Needed: 20,000 a year of a part that passes a coil spring's force to the outer ring of a 3 × 7 × 3 mm shielded bearing in a small gimbal motor.

- The spring is 6.2 mm outside and 4.8 mm inside, and pushes with up to 10 N.
- The outer ring's flat rim lies between 6.2 and 6.7 mm diameter. Inside that are the shield, which must not be pressed, and the turning inner ring, 4.3 mm across.
- Part and bearing slide in a seat 7.01 mm across and 3.6 mm deep. It ends at a ledge that is open to 6.4 mm.
- On a hard push the part must meet that ledge after 0.3 mm of travel.
- The seat is closed in use and can't be oiled.

The spring is no wider than the inside of the bearing's rim, so on its own it would press on the shield. A flat washer bridges the two.

It is 6.9 mm across: 0.055 mm clear of the seat all round, covering the whole rim and overlapping the ledge by 0.25 mm. The 5.0 mm bore clears the turning inner ring by 0.35 mm a side.

The thickness is 0.3 mm. With the 3 mm bearing it leaves 0.3 mm of the 3.6 mm seat as travel. The spring's 10 N acts about 0.35 mm inside the rim, which dishes the washer slightly, with about 46 MPa at its bore.

Brass strip stamps cleanly and does not rust in a closed seat. Tumbling takes off the burr, so the washer lies flat and slides freely.

CAD program (CadQuery, mm):

```python
"""Shim."""

import cadquery as cq

SHIM_D, SHIM_BORE, SHIM_T = 6.9, 5.0, 0.3  # between spring and outer ring

result = (
    cq.Workplane("XY")
    .circle(SHIM_D / 2)
    .circle(SHIM_BORE / 2)
    .extrude(SHIM_T)
)
```
